The front wall of a dog kennel needs a top member on which the shut roof rests. It fits between two end walls 1407 mm apart, in a wall 30 mm thick. Four uprights end in one level plane; from the member's middle they are centred at x = −688.5, −330.5, 174 and 683.5 mm. Each is to be held by a 4 × 60 mm wood screw from above. The roof's underside falls 2° to the rear and passes 68.9 mm over the uprights' tops at the middle of the wall's thickness. At worst 630 N comes down at x = 0, from the roof's middle rafter. 200 are needed a year.

Two planes meet in this rail: the level tops of the uprights and the sloping roof. I put the whole slope into its top face, so the underside stays level and the uprights can be cut square.

It is spruce, 1407 mm long and 30 mm thick, with its top bevelled by 2° along the full length. That makes it 69.4 mm high in front and 68.3 mm behind, and the roof bears on the whole face instead of an edge.

A 60 mm screw would not get through that height. Wells of 10 mm diameter therefore sink the heads to 30 mm above the underside, which leaves 30 mm of screw in each upright.

The load falls between uprights 504.5 mm apart: 630 × 330.5 × 174/504.5 = 72 Nm, or about 3 MPa. The bevel is run on the batten before sawing, and a jig places the holes.

CAD program (CadQuery, mm):

```python
"""Front top rail."""

from math import radians, tan
import cadquery as cq

LENGTH, WIDTH = 1500, 800
WALL_H, FALL = 755, 2  # height halfway back; the roof falls to the rear
SKID_H = 30
DOOR_W, DOOR_H = 320, 590  # clear
TRIM_T = 4
BOARD_T = 12.5
THICK, WIDE, BROAD = 30, 40, 50  # sides of the battens
DECK_T = 12
SKIN_T = 9
SCREW_HEAD = 8
WELL = 10
CLEAR = 4.5


def top(y):
    """Height of the shut roof's underside."""
    return SKID_H + WALL_H - y * tan(radians(FALL))


def row(count, pitch, middle=0):
    return [middle + (k - (count - 1) / 2) * pitch for k in range(count)]


FRAME_X, FRAME_Y = LENGTH / 2 - TRIM_T - BOARD_T, WIDTH / 2 - TRIM_T - BOARD_T  # outer faces
WALL_Y = FRAME_Y - THICK / 2
INNER_X = FRAME_X - THICK
JOIST_Z = SKID_H + SKIN_T + THICK / 2
FLOOR = JOIST_Z + THICK / 2 + DECK_T
OPEN_W, OPEN_H = DOOR_W + 2 * TRIM_T, DOOR_H + 2 * TRIM_T
DOOR_X = -INNER_X + THICK + OPEN_W / 2
JAMBS, JAMB_L = row(2, OPEN_W + THICK, DOOR_X), OPEN_H + BROAD
STUD_TOP = FLOOR + JAMB_L
STUD_X = INNER_X - WIDE / 2
FRONT_L = INNER_X - JAMBS[1] - THICK / 2  # the wall beside the doorway
FRONT_X = INNER_X - FRONT_L / 2
FRONT_STUDS = [FRONT_X - WIDE / 2, STUD_X]


def sloped(width, height):
    """An outline that stands on its middle, its top at the roof's fall."""
    drop = width / 2 * tan(radians(FALL))
    return [(-width / 2, 0), (width / 2, 0), (width / 2, height - drop), (-width / 2, height + drop)]


x = 2 * INNER_X
y = THICK
height = top(-WALL_Y)
studs = [(x, 0) for x in JAMBS + FRONT_STUDS]

result = (
    cq.Workplane("YZ")
    .polyline(sloped(y, height - STUD_TOP))
    .close()
    .extrude(x / 2, both=True)
    # wells for the screw heads, with countersunk clearance holes below
    .copyWorkplane(cq.Workplane("XY", origin=(0, 0, THICK + (WELL - SCREW_HEAD) / 2)))
    .pushPoints(studs)
    .circle(WELL / 2)
    .cutBlind(height - STUD_TOP)
    .pushPoints(studs)
    .cskHole(CLEAR, WELL, 90)
)
```
